- Underside of a 79 g camera quadcopter: it lands on this part, which holds the battery, camera and video board.
- Datum: ground under the centre, z up, front toward -y.
- Body shell above: 56 mm square rim at z = 7.7; 3.1 mm bosses end at z = 7.2, at (±20.3, ±20.3), with pilots for 1.4 x 5 mm screws from below. Inside width 43.7 mm at z = 11.3 and 39.6 mm at z = 13.1.
- Battery: 37 x 25 x 8 mm, removed downward at every charge, with a loose plug pair of 13 x 6.4 x 3.2 mm on two 1.2 mm wires that get pulled. A foam pad of 12 x 18 x 2 mm, stuck to this part above the battery, is squeezed to 1.4 mm.
- Door: 38 x 33.6 x 1.2 mm, centred at y = 1.2, outer face at z = 1.5. Two 5 mm hooks at x = ±11 reach y = 20.4 above z = 2.9; an M1.6 screw in a 4.6 mm ear at (10.5, -18.6) reaches z = 6.5. A clip 3 mm across and 0.3 mm thick, on the door's inner face at z = 2.7, keeps the screw in the door.
- Camera: axis at z = 4, looking to -y; 5.4 mm square holder with its front at y = -22.4, barrel 5 mm across, ending at y = -27.8.
- Video board: underside at z = 18.1, 1.6 mm holes at (±10.5, -1).
- Quantity: 100,000 a year.

Most of this part is a box for the battery, open downward: 38.4 x 34 mm, with its roof at z = 12.1. The roof's ends slope so that they clear the shell. A wall parts cell and plug, and a comb with 1 mm slots pinches the 1.2 mm wires. The slots open downward, the way the wires are pulled, so the pinch alone can let them slip out and pass the pull on to their far end. Silicone adhesive therefore fills the 2.4 mm of slot below each wire: 2 x 2.4 x 1.6 mm of slot wall at 1 MPa keeps a wire from dropping out up to about 8 N. Lengthwise the bond is weaker: 1.6 x 1.6 mm of the wire's underside holds about 2.6 N, or 5 N for the pair, besides the pinch. That carries the hanging 13 g battery, 0.13 N, but not a hard tug, so the plugs must be parted by their housings, never by the wires. The adhesive is laid in with the craft on its head, once the wires are pressed home, and cures for a day before the lead is first pulled. It has to be cut out again before this part can come off the shell for a repair. Five windows lighten the box, let warmth out and admit the lead.

- ABS, injection moulded, with 1 mm walls and a 1.2 mm floor.
- Four feet, 5.1 mm across, hide the body screws in 2.9 mm wells, which run up into columns inside.
- The door screw turns at every charge and would strip plastic, so its boss has a 2.6 mm hole for a brass insert.
- The camera holder reaches down to z = 1.3, below the tray's floor. A local box encloses it and stays 0.2 mm off the ground. The lens bore faces forward and needs the mould's one slide.
- Two tall bosses carry the video board above the battery.

The part in CadQuery (millimetres):

```python
"""Base tray."""

import math
import cadquery as cq

WALL, FLOOR = 1.0, 1.2
RIB = 1.0
DRAFT, PIN_DRAFT = 1.0, 0.6
PANEL, PANEL_TOP, PANEL_DEPTH, LAND = 56, 48.8, 6.5, 0.8
CORNER, CORNER_TOP, EDGE_ROUND = 2.5, 2.0, 0.5
BEVEL = (PANEL - PANEL_TOP) / 2 / (PANEL_DEPTH - LAND)
SCREW_SHORT = 5
PILOT, CLEARANCE, BOSS, WELL, COLUMN, SPIGOT = 1.12, 1.6, 3.3, 2.9, 5.5, 0.8
TIP_ROOM, LEAD_IN, PLAY = 0.6, 0.3, 0.1
CLIP_H = 0.3
CLIP_SEAT = 3.6
INSERT, INSERT_L, INSERT_BOSS = 2.6, 3, 5.6
WAIST_Z = 36.6
FLARE_H = 28.1
RIM = FLARE_H + LAND
FOOT = 5.1
FOOT_H, FOOT_AT = 1.5, 20.3
BASE_TOP = WAIST_Z - RIM
BASE_FLOOR = FOOT_H + FLOOR
BASE_BOSS_END = 7.2
BEZEL, BEZEL_BORE, BEZEL_FACE, CAMERA_Z = 7.7, 5.4, 27.8, 4
CAMERA_BOX, CAMERA_BOX_Y, CAMERA_BOX_Z = 8.2, (22.4, 16), 0.2
BEZEL_RING = 2.4
LENS_BARREL = 5
SENSOR = 5.4
BAY, BAY_Y, BAY_ROOF, BAY_ROUND, BAY_EAVES = (38.4, 34), 1.2, 12.1, 1.2, 1.2
BAY_REAR, BAY_TOP = BAY_Y + BAY[1] / 2, BAY_ROOF + WALL
BAY_SILL = 5.6  # windows lighten the bay and let the cell's warmth out; the craft's lead comes in through the last
BAY_WINDOWS = (((9, 16), (17, -2.5)), ((9, 16), (-17, -2.5)), ((10, 4), (-11, -15.6)), ((14, 3), (-7, BAY_REAR)), ((8, 8), (12.3, 15.8)))
DOOR_PLAY = 0.2
TAB = 5
TAB_X = 11
EAR = 5
DOOR_SCREW = (10.5, -18.6)
HOOK_ROOM, INSERT_END = BASE_FLOOR + RIB + 3 * DOOR_PLAY, BASE_FLOOR + CLIP_H + INSERT_L + WALL
CELL = (37, 25, 8)
CELL_Y = -2.7
CELL_PLAY = 0.4
CELL_STOP, CELL_STOP_X, CELL_STOP_END = (20, 1.3), -2, 3.1
POWER_AT, POWER_PITCH = (-1, 14.7), 2  # the pair lies loose behind the cell
COMB_X, COMB, COMB_END, COMB_SLOT = 7.2, 1.6, 8.5, 1.0  # the grip of the craft's lead
WIFI = (26, 18, 0.8)
WIFI_Y = -1
WIFI_SCREW = 10.5
WIFI_Z = BAY_TOP + SCREW_SHORT


def corners(at):
    return [(x * at, y * at) for x in (-1, 1) for y in (-1, 1)]


def section(width, depth, radius, at):
    """A rectangle, rounded if it has a radius, centred on a point in space."""
    sketch = cq.Sketch().rect(width, depth)
    if radius:
        sketch = sketch.vertices().fillet(radius)
    return sketch.moved(cq.Location(cq.Vector(*at)))


def lofted(sections):
    return cq.Workplane("XY").placeSketch(*sections).loft(ruled=True)


def turned(profile, places=((0, 0),)):
    """A profile of radius and height, turned about z at each place."""
    pin = cq.Workplane("XZ").polyline(profile).close().revolve(360, (0, 0), (0, 1)).val()
    return cq.Workplane("XY").pushPoints(places).eachpoint(lambda loc: pin.moved(loc))


def squares(rows):
    """A solid through rounded squares: height, side, corner radius."""
    return lofted([section(side, side, radius, (0, 0, z)) for z, side, radius in rows])


def posts(places, d, start, end, taper=DRAFT):
    """Round bosses or core pins, d across at their root."""
    tip = d / 2 - abs(end - start) * math.tan(math.radians(taper))
    return turned([(0, start), (d / 2, start), (tip, end), (0, end)], places)


def pilots(places, mouth, end, d=PILOT, lead=LEAD_IN):
    """Holes along z with a lead-in at their mouth. Those for screws have draft; the wider seats for the shell's bosses have none."""
    way = math.copysign(1, end - mouth)
    narrowing = abs(end - mouth) * math.tan(math.radians(PIN_DRAFT)) * (d == PILOT)
    return turned([(0, mouth), (d / 2 + lead, mouth), (d / 2, mouth + way * lead), (d / 2 - narrowing, end), (0, end)], places)


def block(size, at, start, end, taper=DRAFT, radius=0):
    """A drafted block or pocket, of that size at its root."""
    sections = []
    for z, inset in ((start, 0), (end, abs(end - start) * math.tan(math.radians(taper)))):
        width, depth = grown(size, -inset)
        sections.append(section(width, depth, radius - inset if radius else 0, (*at, z)))
    return lofted(sections)


def base_room(wall, floor):
    """What a wall and a floor of those thicknesses leave inside the base."""
    shoulder = FOOT_H + PANEL_DEPTH - LAND
    inset = wall * math.hypot(1, BEVEL)
    return squares([(FOOT_H + floor, PANEL_TOP + 2 * (BEVEL * floor - inset), CORNER - wall),
                    (shoulder + (inset - wall) / BEVEL, PANEL - 2 * wall, CORNER - wall), (BASE_TOP + 1, PANEL - 2 * wall, CORNER - wall)])


def bay(wall, start):
    """The battery bay from a height up, or what lies a wall further out. The ends of its roof slope to clear the body shell above."""
    eaves, roof = BAY_ROOF - BAY_EAVES + wall * math.tan(math.pi / 8), BAY_ROOF + wall
    sections = []
    for z in (start, eaves, roof):
        length, width = grown(BAY, wall - (z - FOOT_H) * math.tan(math.radians(DRAFT)))
        sections.append(section(length - 2 * max(z - eaves, 0), width, BAY_ROUND + wall, (0, BAY_Y, z)))
    return lofted(sections)


def grown(size, by):
    return size[0] + 2 * by, size[1] + 2 * by


def bezel():
    """The round nose in the base's front edge."""
    return (
        cq.Workplane("XZ", origin=(0, -PANEL / 2, 0))
        .moveTo(-BEZEL / 2, CAMERA_Z)
        .lineTo(-BEZEL / 2 - PLAY, BASE_TOP)
        .lineTo(BEZEL / 2 + PLAY, BASE_TOP)
        .lineTo(BEZEL / 2, CAMERA_Z)
        .threePointArc((0, CAMERA_Z - BEZEL / 2), (-BEZEL / 2, CAMERA_Z))
        .close()
        .extrude(CAMERA_BOX_Y[0] - PANEL / 2)
        .intersect(block((PANEL, 2 * BEZEL_FACE + PLAY), (0, 0), BASE_TOP, 0))
    )


def make_base_tray():
    """Bevelled tray with feet, camera bezel and a battery bay that opens downward. Origin: on the ground, under the centre."""
    shoulder = FOOT_H + PANEL_DEPTH - LAND
    front, back = CAMERA_BOX_Y
    pocket, (ear_x, ear_y) = SENSOR + 2 * PLAY, DOOR_SCREW
    wifi, channel = [(side * WIFI_SCREW, WIFI_Y) for side in (-1, 1)], CELL_Y + CELL[1] / 2 + CELL_PLAY
    tray = (
        squares([(FOOT_H, PANEL_TOP, CORNER_TOP), (shoulder, PANEL, CORNER), (BASE_TOP, PANEL, CORNER)])
        .faces("<Z").edges().fillet(EDGE_ROUND)
        .union(posts(corners(FOOT_AT), FOOT, FOOT_H, 0, 0))
        .edges("<Z").fillet(LEAD_IN)
        .cut(base_room(WALL, FLOOR))
    ) if False else (
        squares([(FOOT_H, PANEL_TOP, CORNER_TOP), (shoulder, PANEL, CORNER), (BASE_TOP, PANEL, CORNER)])
        .faces("<Z").edges().fillet(EDGE_ROUND)
        .union(posts(corners(FOOT_AT), FOOT, FOOT_H, 0))
        .edges("<Z").fillet(LEAD_IN)
        .cut(base_room(WALL, FLOOR))
    )
    # camera bezel, and the box behind it that holds the sensor
    tray = (
        tray.union(bezel())
        .union(block((BEZEL + 5 * PLAY, BEZEL_FACE - front + 4 * PLAY), (0, -(BEZEL_FACE + front) / 2), FOOT_H, BASE_TOP)
               .intersect(base_room(WALL / 2, WALL / 2)))
        .union(block((CAMERA_BOX, front + WALL - back), (0, -(front + WALL + back) / 2), BASE_FLOOR + WALL, CAMERA_BOX_Z, radius=WALL / 2))
        .cut(block((pocket, front - back - WALL), (0, -(front + back + WALL) / 2), CAMERA_Z - SENSOR / 2, BASE_TOP, -DRAFT))
        .cut(block((LENS_BARREL + PLAY, BEZEL_FACE - BEZEL_RING - front + 1), (0, (BEZEL_RING - BEZEL_FACE - front + 1) / 2), CAMERA_Z, BASE_TOP, -DRAFT))
        .cut(bezel_bore())
    )
    # battery bay with the seats of the door, its clip and its insert
    tray = (
        tray.union(bay(WALL, BASE_FLOOR))
        .union(block((EAR + 2 * WALL, EAR + WALL), (ear_x, ear_y - WALL / 2), FOOT_H, BASE_FLOOR + FLOOR, radius=WALL))
        .union(block((INSERT_BOSS, INSERT_BOSS + WALL), (ear_x, ear_y + WALL / 2), BASE_FLOOR, INSERT_END + WALL, radius=INSERT_BOSS / 2 - LEAD_IN))
        .cut(bay(0, FOOT_H))
        .cut(block((EAR, 2 * EAR), (ear_x, ear_y + EAR / 2), FOOT_H, BASE_FLOOR, radius=WALL))
        .cut(posts([DOOR_SCREW], CLIP_SEAT, BASE_FLOOR, BASE_FLOOR + CLIP_H, 0))
        .cut(posts([DOOR_SCREW], INSERT, BASE_FLOOR, INSERT_END, 0))
    )
    for side in (-1, 1):
        tray = tray.cut(block((TAB + 2 * DOOR_PLAY, 2 * FLOOR), (side * TAB_X, BAY_REAR), FOOT_H, HOOK_ROOM, 0))
    # a wall parts the cell from the channel of its plug; a comb across the channel pinches the craft's lead, and silicone adhesive, laid into the slots below the wires at assembly, keeps them in
    tray = (
        tray.union(block(CELL_STOP, (CELL_STOP_X, channel + CELL_STOP[1] / 2), BAY_ROOF, CELL_STOP_END))
        .union(block((COMB, BAY_REAR - channel), (COMB_X, (BAY_REAR + channel + WALL) / 2), BAY_ROOF, COMB_END))
    )
    for side in (-1, 1):
        tray = tray.cut(block((2 * COMB, COMB_SLOT), (COMB_X, POWER_AT[1] + side * POWER_PITCH / 2), BAY_ROOF, COMB_END, -DRAFT))
    for size, at in BAY_WINDOWS:
        tray = tray.cut(block(size, at, BAY_TOP, BAY_SILL))
    # bosses for the video board, and screw wells in the feet
    return (
        tray.union(posts(wifi, BOSS, BAY_TOP, WIFI_Z, DRAFT))
        .cut(pilots(wifi, WIFI_Z, WIFI_Z + WIFI[2] - SCREW_SHORT - TIP_ROOM))
        .union(posts(corners(FOOT_AT), COLUMN, BASE_FLOOR, BASE_BOSS_END + SPIGOT, DRAFT))
        .cut(posts(corners(FOOT_AT), WELL, BASE_BOSS_END - WALL, 0, -DRAFT))
        .cut(pilots(corners(FOOT_AT), BASE_BOSS_END + SPIGOT, BASE_BOSS_END, BOSS, LEAD_IN / 2))
        .cut(posts(corners(FOOT_AT), CLEARANCE, BASE_BOSS_END, BASE_BOSS_END - WALL, 0))
    )


def bezel_bore():
    """The lens barrel's seat, opened out at the front to a shadow ring."""
    seat, reach = LENS_BARREL / 2 + PLAY / 2, PANEL / 2 + 1
    return (
        turned([(0, CAMERA_BOX_Y[0] - 1), (seat, CAMERA_BOX_Y[0] - 1), (seat, BEZEL_FACE - 1.5), (BEZEL_BORE / 2, BEZEL_FACE - 1),
                (BEZEL_BORE / 2, reach), (0, reach)])
        .rotate((0, 0, 0), (1, 0, 0), 90)
        .translate((0, 0, CAMERA_Z))
    )


result = make_base_tray()
```
